Over the encoder at a servo motor's rear goes a lid that keeps out water jets, screens the board electrically and carries its M8 socket. Heights count from the joint face on the rear bracket, a cross 80 mm over all with ribs 52 wide. A spigot 67.94 across with an O-ring stands 3.5 high. Four M4 screw heads on washers 7.6 across, at x 20.5, y 34.5 and its quarter-turns, reach 4.9. M3 threads for holding the lid lie at x -22, y 36 and its quarter-turns. The encoder is 47 across and its connector reaches 25.9, with a loop of thin wire above. The socket has an M10 x 0.75 thread 6 long, a 13 mm hexagon and solder cups 2 long, and sits on the axis. Lid and socket must end within 55. A lead may pull with 50 N, and service lifts the lid now and then. Yearly need: 10,000.

Screening rules out plain plastic, and turning this shape from solid would waste most of the bar. At 10,000 a year I die cast it in A380 with walls of about 2 mm, and turn only the joint face and the 68 mm seat that goes over the spigot.

A low cross, 8 high, covers the bracket. From it rises a dome 54 across, which leaves 1 mm round the encoder board and ends 33 above the joint, with 5 mm over the connector for the wire loop. A boss 17 across and 2 higher carries the socket's hexagon and gives its thread 4 mm of metal, about five turns.

Cored pockets 5.7 deep clear the M4 heads. The M3 screws sit on pads lowered to 4 mm, so short screws do. The O-ring makes the lid stick, so two opposite notches, 1.2 deep in the joint face, take a blade.

The part in build123d (millimetres):

```python
"""Encoder cover. Z runs along the motor's axis to the socket; the joint face, from which the brief counts heights, lies at z = 85."""

import math
from build123d import *

FRAME = 80  # over all, across the cross
RIB_W, RIB_R, ROOT_R = 52, 1.5, 6.5  # the cross that the cut-back corners leave
COVER_Z = 85
LID_Z = 93
DOME_D, DOME_R, DOME_Z = 54, 3, 118
STOCK = 0.5  # on the faces of castings that are machined
DRAFT, CORE_DRAFT, ROOT_BLEND = 1.5, 3, 0.6
LEAD, EDGE = 0.5, 0.3  # chamfers: lead-ins, broken edges
BODY_SCREW_AT = (20.5, 34.5)
COVER_SCREW_AT, PAD_AT, PAD_R, PAD_Z = (-22, 36), (-16, 30.5), 3, 89  # M3, on lowered pads
EJECTOR_AT, EJECTOR_D, EJECTOR_H = (27, 24.3), 5.8, 3  # bosses on the cover's back
PRY_AT, PRY_NOTCH = (FRAME / 2, -10), (6, 8, 1.2)  # two opposite notches in the cover's joint face, for a blade
CLEAR = {2.5: 2.9, 3: 3.4, 4: 4.5}  # clearance holes
COVER_SEAT_D = 68
COVER_RING_ID = 63.5
COVER_WALL = 2
SOCKET_D = 10
SOCKET_BOSS_D = 17
SOCKET_Z = 120


def pinwheel(x, y):
    """A place on one rib, and the same place on the other three."""
    return [(x, y), (-y, x), (-x, -y), (y, -x)]


def chamfered(contour):
    """The contour with its chamfers drawn out."""
    points = []
    for k, (r, z, *size) in enumerate(contour):
        if not size:
            points.append((r, z))
            continue
        for other in (contour[k - 1], contour[(k + 1) % len(contour)]):
            share = size[0] / math.dist((r, z), other[:2])
            points.append((r + (other[0] - r) * share, z + (other[1] - z) * share))
    return points


def half_section(*contours):
    """The closed sketch through turned contours, to be revolved about Z."""
    points = [p for contour in contours for p in chamfered(contour)]
    with BuildSketch(Plane.XZ) as sketch:
        with BuildLine():
            Polyline(*[p for k, p in enumerate(points) if p != points[k - 1]], close=True)
        make_face()
    return sketch.sketch


def discs(diameter, z, places=((0, 0),)):
    with BuildSketch(Plane.XY.offset(z)) as sketch:
        with Locations(*places):
            Circle(diameter / 2)
    return sketch.sketch


def cross(z):
    """The outline that lid and bracket share: a square with its corners cut back."""
    with BuildSketch(Plane.XY.offset(z)) as sketch:
        Rectangle(FRAME, RIB_W)
        Rectangle(RIB_W, FRAME)
        fillet([v for v in sketch.vertices() if math.isclose(abs(v.X), abs(v.Y))], ROOT_R)
        fillet([v for v in sketch.vertices() if math.isclose(max(abs(v.X), abs(v.Y)), FRAME / 2)], RIB_R)
    return sketch.sketch


def steel(sketch, depth, radius=0.8, draft=CORE_DRAFT):
    """A drafted core of a die or mould with a rounded end, from the sketch along Z."""
    with BuildPart() as core:
        extrude(sketch, amount=depth, taper=draft)
        fillet(core.edges().group_by(Axis.Z)[-1 if depth > 0 else 0], radius)
    return core.part


BODY_SCREWS, COVER_SCREWS = pinwheel(*BODY_SCREW_AT), pinwheel(*COVER_SCREW_AT)
SWING_R = 55  # beyond the cross's corners
COVER_BORE = [(SWING_R, COVER_Z), (COVER_SEAT_D / 2, COVER_Z, LEAD), (COVER_SEAT_D / 2, PAD_Z), (COVER_RING_ID / 2 - 1, PAD_Z)]


def pry_notches():
    with BuildPart() as notches:
        with BuildSketch(Plane.XY.offset(COVER_Z - STOCK)):
            with Locations(*pinwheel(*PRY_AT)[::2]):
                RectangleRounded(*PRY_NOTCH[:2], 1)
        extrude(amount=PRY_NOTCH[2] + STOCK, taper=3 * CORE_DRAFT)
    return notches.part


def encoder_cover_casting():
    with BuildPart() as casting:
        extrude(cross(COVER_Z - STOCK), amount=LID_Z - COVER_Z + STOCK, taper=DRAFT + 0.3)
        with BuildSketch(Plane.XY.offset(PAD_Z)):  # lowered pads for the screws
            with PolarLocations(0, 4):
                with Locations(PAD_AT):
                    RectangleRounded(RIB_W / 4 + PAD_R, RIB_W / 4 + PAD_R, PAD_R, align=(Align.MAX, Align.MIN))
        extrude(amount=LID_Z - PAD_Z, taper=-CORE_DRAFT, mode=Mode.SUBTRACT)
        extrude(discs(EJECTOR_D, LID_Z, pinwheel(*EJECTOR_AT)), amount=EJECTOR_H, taper=CORE_DRAFT)
        extrude(discs(DOME_D, LID_Z), amount=DOME_Z - LID_Z, taper=DRAFT + 0.3)
        fillet(casting.edges().group_by(Axis.Z)[-1], DOME_R)
        fillet(casting.edges().filter_by(GeomType.CIRCLE).filter_by(lambda edge: math.isclose(edge.radius, DOME_D / 2)), 1.5)
        extrude(discs(SOCKET_BOSS_D, DOME_Z), amount=SOCKET_Z - DOME_Z, taper=CORE_DRAFT + 1)
        fillet(casting.edges().filter_by(GeomType.CIRCLE).filter_by(lambda edge: math.isclose(edge.radius, SOCKET_BOSS_D / 2)), ROOT_BLEND)
        inner_r, foot_z, top_z = DOME_D / 2 - COVER_WALL, LID_Z - COVER_WALL, DOME_Z - COVER_WALL
        with BuildSketch(Plane.XZ) as room:
            with BuildLine():
                Polyline((0, COVER_Z - STOCK), (COVER_SEAT_D / 2 - EDGE, COVER_Z - STOCK), (COVER_SEAT_D / 2 - 2 * EDGE, PAD_Z - STOCK), (COVER_RING_ID / 2, PAD_Z - STOCK),
                         (COVER_RING_ID / 2 - EDGE, foot_z), (inner_r, foot_z), (inner_r - 0.9, top_z),
                         (SOCKET_D / 2 - 0.6, top_z), (SOCKET_D / 2 - 1, SOCKET_Z), (0, SOCKET_Z), close=True)
            make_face()
            fillet([v for v in room.vertices() if v.X > SOCKET_D and min(abs(v.Y - foot_z), abs(v.Y - top_z)) < 0.01], 1)
        revolve(axis=Axis.Z, mode=Mode.SUBTRACT)
        add(steel(discs(8.3, COVER_Z - STOCK, BODY_SCREWS), 6.2, draft=CORE_DRAFT + 1), mode=Mode.SUBTRACT)  # room for the body screws' heads
        extrude(discs(CLEAR[3] + 0.7, COVER_Z - STOCK, COVER_SCREWS), amount=PAD_Z - COVER_Z + STOCK, taper=CORE_DRAFT + 1.5, mode=Mode.SUBTRACT)
        add(pry_notches(), mode=Mode.SUBTRACT)
    return casting.part


with BuildPart() as cover:
    add(encoder_cover_casting())
    revolve(half_section(COVER_BORE, [(COVER_RING_ID / 2 - 1, COVER_Z - 1), (SWING_R, COVER_Z - 1)]), Axis.Z, mode=Mode.SUBTRACT)
    extrude(discs(SOCKET_D, SOCKET_Z), amount=DOME_Z - COVER_WALL - SOCKET_Z, mode=Mode.SUBTRACT)

result = cover.part
```
